Window of the light band round a vehicle's nose.
- It fills a slot in a painted steel skin 1.5 mm thick. Datum: the slot's centre line and the skin's outer face.
- Slot: 15 mm high out to 170 mm from the middle, 39 mm high from 192 mm outward. At 282 mm each side the skin turns 45° through a 40 mm radius; the slot runs 88 mm beyond that corner and ends round.
- Behind it, a clear-bonding acrylic diffuser has its front face 2.5 mm behind the datum face.
- LEDs behind that must light the band evenly, in cyan.
- 5 to 40 °C, fitted at 20 °C. Wiped with mild cleaner; now and then a carton brushes it.
- 100 a year, with little money for tools.

Acrylic passes light well, comes tinted and bonds to the diffuser with solvent cement. Cast sheet shrinks by up to 2% when first heated, or 15 mm over this length, so 3 mm cast sheet is first heated to 160 °C, lying flat and free, and cooled. The lens is then cut flat from it, heated to 160 °C again and draped over a form of the nose, which is a cheap tool. Bent cold, it would stay under stress and could craze when cleaned or cemented.

- Heat sets the gap. Over about 740 mm, acrylic grows (70 - 12) x 10⁻⁶ x 740 x 20 = 0.9 mm more than steel between 20 and 40 °C, or 0.45 mm at each end. The lens is 0.8 mm smaller than the slot all round, so it never jams.
- From the diffuser's face, 3 mm brings it 0.5 mm proud of the skin.
- It follows the slot's shape, 13.4 mm high in the middle and 37.4 mm toward the corners, in one piece, so no joint shows in the light.

The part in build123d (millimetres):

```python
"""Strip lens. z runs up from the floor, with the slot's centre line at z = 246; the skin's flat front has its outer face at y = 0 and looks toward -y; x = 0 is the middle."""

import math
from build123d import *

HALF = 360
TOWER = 412
CHAMFER = 78
CREASE_R = 40
SKIN = 1.5
STRIP_Z, STRIP_THIN, STRIP_WIDE, STRIP_NECK, STRIP_SHOULDER, STRIP_WRAP = 246, 15, 39, 170, 192, 88
LENS_T = 3
LENS_PLAY = 0.8
TAPE_T = 1
ROOT2 = math.sqrt(2)
NOSE = HALF - CHAMFER  # half width of the flat front
CREASE_END = CHAMFER + CREASE_R * math.tan(math.radians(22.5))
SIDES = (-1, 1)


def nose_corners(inset, rear):
    half, front = HALF - inset, NOSE - inset * (ROOT2 - 1)
    side = inset + half - front
    return [(-front, inset), (front, inset), (half, side), (half, rear), (-half, rear), (-half, side)]


def nose_plan(inset, rear=TOWER):
    """The nose seen from above, drawn in by inset, with its four creases rounded."""
    with BuildSketch() as plan:
        Polygon(*nose_corners(inset, rear), align=None)
        fillet(plan.vertices().filter_by(lambda v: v.Y < rear - 1), CREASE_R - inset)
    return plan.sketch


def nose_wall(outer, inner, low, high):
    """A wall round the nose between two insets, as far as the end of the side creases."""
    outside, inside = nose_plan(outer), nose_plan(inner, TOWER + 1)
    with BuildPart() as wall:
        with BuildSketch(Plane.XY.offset(low)):
            add(outside)
            add(inside, mode=Mode.SUBTRACT)
        extrude(amount=high - low)
        split(bisect_by=Plane.XZ.offset(-CREASE_END))
    return wall.part


def chamfer_plane(side, inset=0):
    """On a nose chamfer at the light strip's height: x runs rearward from the front corner."""
    out = Vector(side, -1, 0).normalized()
    return Plane(Vector(side * NOSE, 0, STRIP_Z) - out * inset, x_dir=(side, 1, 0), z_dir=out)


def strip_form(grow):
    """The light strip's outline, square to the skin all round the nose."""
    thin, wide, neck, shoulder = STRIP_THIN / 2 + grow, STRIP_WIDE / 2 + grow, STRIP_NECK - grow / 4, STRIP_SHOULDER - grow / 4
    upper = [(NOSE + 10, wide), (shoulder, wide), (neck, thin), (-neck, thin), (-shoulder, wide), (-NOSE - 10, wide)]
    with BuildPart() as form:
        with BuildSketch(Plane.XZ.shift_origin((0, 0, STRIP_Z))) as front:
            Polygon(*upper, *[(-x, -y) for x, y in upper], align=None)
            fillet(front.vertices().filter_by(lambda v: abs(v.X) < NOSE), 14)
        extrude(amount=25, both=True)
        for side in SIDES:
            with BuildSketch(chamfer_plane(side)):
                with Locations((STRIP_WRAP / 2 - 10, 0)):
                    SlotOverall(STRIP_WRAP + 20 + 2 * grow, 2 * wide)
            extrude(amount=15, both=True)
    return form.part


LENS_BACK = SKIN + TAPE_T

wall, form = nose_wall(LENS_BACK - LENS_T, LENS_BACK, STRIP_Z - 40, STRIP_Z + 40), strip_form(-LENS_PLAY)
with BuildPart() as lens:
    add(wall)
    add(form, mode=Mode.INTERSECT)

result = lens.part
```
